Two ground ferrite faces in the centre post of a choke core must finish 0.20 mm apart, and this part sets that distance. Each face is a flat 12.3 mm circle inside a 0.1 mm bevel, on a post 12.5 mm in diameter; during assembly the post is lined up in a sleeve of 12.7 mm bore and pressed together with 50 N. In service the flux density in the part peaks at about 0.3 T at 100 kHz, which draws the two faces together with some 4 N at each peak, and the finished choke is baked at 150 °C. Each core half takes two, which makes 400,000 a year.

A conductor here would carry eddy currents, so the spacer has to be an insulator, and polyester film would shrink in the bake. Polyimide film bears the heat and comes in strip whose thickness can be gauged before use.

The film is 0.18 mm thick, which leaves 0.01 mm on each face for a squeezed layer of epoxy. The assembly load of 50 N over 117 mm² is only 0.4 MPa.

At 12.2 mm across, a centred disc supports the ground faces to within 0.05 mm of their rims. It also stops 0.15 mm short of the post's surface all round, and that groove takes spare glue. A plain round outline with no holes is blanked from strip on a steel-rule die, which is cheap tooling for 400,000 thin discs.

The model, in OpenSCAD:

```openscad
// Spacer.

$fn = 96;

SPACER_D = 12.2;  // backs the ground faces to their rims and leaves a groove for spare glue
SPACER_T = 0.18;

cylinder(d = SPACER_D, h = SPACER_T);
```
